A forklift carriage climbs inside a mast frame. Two stops on the frame's top cross-member must keep it from leaving the frame, should the lift chains be set too short.

1. The cross-member is 25 mm thick. It has two M10 threads for each stop, 12 and 38 mm behind its front edge.
2. On each side a carriage plate 20 mm thick comes up in front of the cross-member. Its middle lies 5 mm outboard of the threads' line.
3. That plate has a step which faces up, from 3 to 25 mm in front of the cross-member's edge. In front of 25 mm the plate rises past the stop.
4. The step must be caught level with the cross-member's top face.
5. Worst load: 14 kN upward on each stop.
6. The stops go on after the carriage and come off for service.

Yearly need: 600.

The catch must sit on top of the cross-member and reach over its front edge, so that its underside meets the step at the right level. A sawn piece of S355 flat bar, 72 x 30 x 20 mm, does this. It overhangs by 20 mm, which covers 17 mm of the step and stays 5 mm clear of the rising plate. At 30 mm wide it covers the plate's full thickness.

The bar is weakest at the front screw's hole, 23.5 mm behind the middle of the load: 14,000 x 23.5 / (19 x 20² / 6) = 260 MPa, three quarters of the steel's yield. The bar runs 52 mm back, 14 mm past the rear screw, so its heel gives the screws a lever; the front one then sees about 20 kN, within an M10 of class 8.8. Two plain 11 mm holes are the only machining.

CAD program (build123d, mm):

```python
"""Carriage stop."""

from build123d import *

CATCH = (-52, 20, 30, 20)
CATCH_SCREWS = (-38, -12)
HANG = (Align.CENTER, Align.CENTER, Align.MAX)
CLEAR = {3: 3.4, 4: 4.5, 5: 5.5, 6: 6.6, 8: 9, 10: 11, 12: 13.5, 16: 17.5}


def block(x0, x1, y0, y1, z0, z1, mode=Mode.ADD):
    with Locations(((x0 + x1) / 2, (y0 + y1) / 2, (z0 + z1) / 2)):
        Box(abs(x1 - x0), abs(y1 - y0), abs(z1 - z0), mode=mode)


def drilled(diameter, depth, *places, mouth=0):
    """Holes that run down each place's z axis; mouth is the diameter of a 90 degree countersink."""
    with Locations(*places):
        Cylinder(diameter / 2, depth, align=HANG, mode=Mode.SUBTRACT)
        if mouth:
            Cone(diameter / 2, mouth / 2, (mouth - diameter) / 2, align=HANG, mode=Mode.SUBTRACT)


back, front, width, height = CATCH
with BuildPart() as stop:
    block(back, front, -width / 2, width / 2, 0, height)
    drilled(CLEAR[10], height, *[(x, 0, height) for x in CATCH_SCREWS])

result = stop.part
```
